Four live poles of a switch deck must move together, 32 mm to the right to open, without being joined electrically. This part is the slide that carries them. With the deck shut, x runs right from the first pole's middle and y up from the centre line.

- Case: end wall at x = -20.5; guide windows 36.5 x 9.3 mm.
- Knives 10 mm thick end at y = ±22. Sprung blades pinch them from both faces and need 0.5 mm a face for wear.
- Blade cages on both faces, centred at x = 4, 84, 164 and 244. Each takes two M4 screws, 12 mm across and 11 mm up or down from its centre, on opposite diagonals front and back.
- A steel drive plate starts at x = 303, with M6 holes at x = 313, y = ±9.
- A crank limits the right end to x = 325.

Buffers allow 2.5 mm of overrun. If a contact welds, the pull reaches 2.7 kN. Air 55 °C; 1,200 a year.

The slide has to insulate live poles from each other and still pull a welded contact, so it is a plain bar of G10 glass laminate. At the two drive holes 214 mm² remains, and 2.7 kN makes 13 MPa there, which is low for this material.

- Thickness 9 mm: each face lies 0.5 mm below the knives. The blades can therefore wear by that much before they rest on the slide instead.
- Width 36 mm: it runs in the 36.5 mm windows and passes the knife tips with 4 mm to spare on each side.
- Length 339.5 mm: the left end stops 4 mm short of the case wall, more than the 2.5 mm overrun. The right end stops 2 mm short of the crank's limit.

Sixteen M4 threads go right through, four a pole, and each takes one screw from one face or the other. The drive holes are 6.1 mm, a close fit on M6, so little motion is lost. Ground strip is sawn to length, then drilled and tapped in a jig.

CAD program (CadQuery, mm):

```python
"""Spine. The insulating bar that slides the four poles of a deck together."""

import cadquery as cq

POLES, POLE_PITCH, FIRST_POLE = 4, 80, -205  # L1, L2, L3, N
POLE_STEPS = [(POLE_PITCH * i, 0) for i in range(POLES)]
CHAMBER_X0 = -20.5  # from the pole's middle
TONGUE_W = 24
BLADE_W = 5.2
BLADE_PITCH = 5.4
PACK_W = 2 * BLADE_PITCH + BLADE_W
BLADE_X = (TONGUE_W - PACK_W) / 2  # shut, the pack lies flush with the knife's near edge
STROKE = 32  # opens two gaps of 16 in each pole
SPINE_W, SPINE_T, SPINE_CLEAR = 36, 9, 4  # the open blades close onto it, which leaves each 0.5 for wear; its end stops short of the shell
CAGE_SCREW = (12, 11)
SPINDLE_X = 175
LINK_SCREW = (-35, 9)
LINK_LAP = 20
LINK_HOLE = 6.1

SPINE_LINK_X = SPINDLE_X - STROKE + LINK_SCREW[0] - FIRST_POLE
SPINE_ENDS = (CHAMBER_X0 + SPINE_CLEAR, SPINE_LINK_X + LINK_LAP / 2)
SPINE_CAGE_HOLES = [(p + BLADE_X + i * CAGE_SCREW[0], j * CAGE_SCREW[1]) for p, _ in POLE_STEPS for i in (-1, 1) for j in (-1, 1)]
SPINE_LINK_HOLES = [(SPINE_LINK_X, s * LINK_SCREW[1]) for s in (-1, 1)]

spine = (
    cq.Workplane("XY", origin=(SPINE_ENDS[0], 0, 0))
    .box(SPINE_ENDS[1] - SPINE_ENDS[0], SPINE_W, SPINE_T, centered=(False, True, True))
    .faces(">Z")
    .workplane(origin=(0, 0, 0))
    .pushPoints(SPINE_CAGE_HOLES)
    .hole(4)  # tapped M4
    .faces(">Z")
    .workplane(origin=(0, 0, 0))
    .pushPoints(SPINE_LINK_HOLES)
    .hole(LINK_HOLE)
)

result = spine
```
